Wanted: the first wheel of a small reduction gear, turned by a worm at 36:1. The datum is the wheel's own centre.

The worm is brass, single start and right hand, normal module 0.5, 20°, 6 mm pitch diameter and 4.78° lead angle. Its axis lies 12.03 mm away. The wheel drives two brass 12-tooth pinions, which enter it from either side. Their teeth are module 0.5, 20°, with a profile shift of +0.3 and 0.05 mm taken off their thickness. Inside the wheel they are turned down to 6.4 mm, and their full teeth form shoulders 2 mm either side of the centre.

A neighbouring pair of gears leaves 3 mm on each side of the centre plane. A pinion 7.3 mm across turns 13.5 mm away in the same plane.

Blocked, the wheel carries 0.082 N m; it turns at about 310 rpm, greased. It must not slip on its pinions or work loose. Ten a year.

The blocked torque puts 0.082 / 0.009 = 9 N on the teeth. Plain helical teeth touch the worm at a point near mid-face, so I count on only 2 mm of the 4 mm face. At module 0.5, with a form factor of 0.38, that's about 24 MPa. Acetal yields at about 65 MPa, so it still carries this, and it slides well on a brass worm.

The 4 mm width fills the space between the pinions' shoulders and leaves 1 mm of air to the gears beside it. The tip radius is 9.53 mm, 0.3 mm clear of the neighbouring pinion.

I cut plain helical teeth at the worm's lead angle. A throated wheel would have to sit exactly on the worm's centre line, and this one floats a little along its shaft.

The bore is broached with twelve grooves that match the pinions' own teeth, 0.04 mm tight. The pinions key themselves when pressed in, without a separate key or glue. The wheel is turned and broached first, then hobbed on its spline, so the teeth run true to the pinions.

The part in CadQuery (millimetres):

```python
"""Worm wheel."""

import functools
import math
import cadquery as cq


def polar(radius, angle, centre=(0, 0)):
    return centre[0] + radius * math.cos(math.radians(angle)), centre[1] + radius * math.sin(math.radians(angle))


MODULE = 0.5
PRESSURE_ANGLE = 20
BACKLASH = 0.05  # taken off each gear's teeth
WORM_WHEEL_TEETH = 36
PINION_TEETH = 12
SHIFT = 0.3  # profile shift of the pinions; the worm wheel has none
MIDDLE_FACE = 4  # the worm wheel's width
SEAT_D, SPLINE_BORE, SPLINE_GRIP = 6.4, 5.5, 0.04  # a pinion's teeth, turned down, key the acetal wheel; the full teeth are its shoulder
WORM_PITCH_D = 6
WORM_ANGLE = math.degrees(math.asin(MODULE / WORM_PITCH_D))  # under 5 degrees: with the motor's drag, the wheel can't drive the worm back with the power off
WORM_LEAD = math.pi * MODULE / math.cos(math.radians(WORM_ANGLE))
WORM_WHEEL_R = WORM_WHEEL_TEETH * WORM_LEAD / math.pi / 2


def gear_tip_r(teeth, shift=0, helix=0):
    return MODULE * (teeth / 2 / math.cos(math.radians(helix)) + 1 + shift)


def half_tooth(r, teeth, shift=0, helix=0):
    """Half the angle that an involute tooth spans at radius r."""
    slant = math.cos(math.radians(helix))
    alpha = math.atan(math.tan(math.radians(PRESSURE_ANGLE)) / slant)
    pitch_r = MODULE * teeth / 2 / slant
    at = math.acos(min(pitch_r * math.cos(alpha) / r, 1))
    thick = (math.pi / 2 + 2 * shift * math.tan(math.radians(PRESSURE_ANGLE))) / teeth - BACKLASH / 2 / pitch_r
    return math.degrees(thick + math.tan(alpha) - alpha - math.tan(at) + at)


def gear_outline(plane, teeth, shift=0, helix=0):
    """Involute teeth; the first stands on +x."""
    slant = math.cos(math.radians(helix))
    base_r = MODULE * teeth / 2 / math.hypot(slant, math.tan(math.radians(PRESSURE_ANGLE)))
    tip_r = gear_tip_r(teeth, shift, helix)
    root_r = tip_r - 2.25 * MODULE
    start_r = max(base_r, root_r)
    middle_r = (start_r + tip_r) / 2
    half = functools.partial(half_tooth, teeth=teeth, shift=shift, helix=helix)
    outline = plane.moveTo(*polar(root_r, -half(start_r)))
    for k in range(teeth):
        a = 360 * k / teeth
        if start_r > root_r:
            outline = outline.lineTo(*polar(start_r, a - half(start_r)))
        outline = (
            outline
            .threePointArc(polar(middle_r, a - half(middle_r)), polar(tip_r, a - half(tip_r)))
            .threePointArc(polar(tip_r, a), polar(tip_r, a + half(tip_r)))
            .threePointArc(polar(middle_r, a + half(middle_r)), polar(start_r, a + half(start_r)))
        )
        if start_r > root_r:
            outline = outline.lineTo(*polar(root_r, a + half(start_r)))
        outline = outline.threePointArc(
            polar(root_r, a + 180 / teeth), polar(root_r, a + 360 / teeth - half(start_r))
        )
    return outline.close()


def spline_corners():
    """The broach: a groove for each tooth of a pinion's seat, tight on its flanks and tip; the first lies on +x."""
    inner, outer = SPLINE_BORE / 2, (SEAT_D - SPLINE_GRIP) / 2
    flank = [(r, half_tooth(r, PINION_TEETH, SHIFT) - math.degrees(SPLINE_GRIP / 2 / r)) for r in (inner, (inner + outer) / 2, outer)]
    return [polar(r, 360 * k / PINION_TEETH + side * half) for k in range(PINION_TEETH) for side in (-1, 1) for r, half in flank[::-side]]


def spline_bore():
    grooves = cq.Workplane("XY").polyline(spline_corners()).close().extrude(MIDDLE_FACE, both=True)
    return grooves.union(cq.Workplane("XY").circle(SPLINE_BORE / 2).extrude(MIDDLE_FACE, both=True))


twist = math.degrees(MIDDLE_FACE * math.tan(math.radians(WORM_ANGLE)) / WORM_WHEEL_R)
wheel = (
    gear_outline(cq.Workplane("XY", origin=(0, 0, -MIDDLE_FACE / 2)), WORM_WHEEL_TEETH, helix=WORM_ANGLE)
    .twistExtrude(MIDDLE_FACE, twist)
    .rotate((0, 0, 0), (0, 0, 1), -twist / 2)
    .cut(spline_bore())
)

result = wheel
```
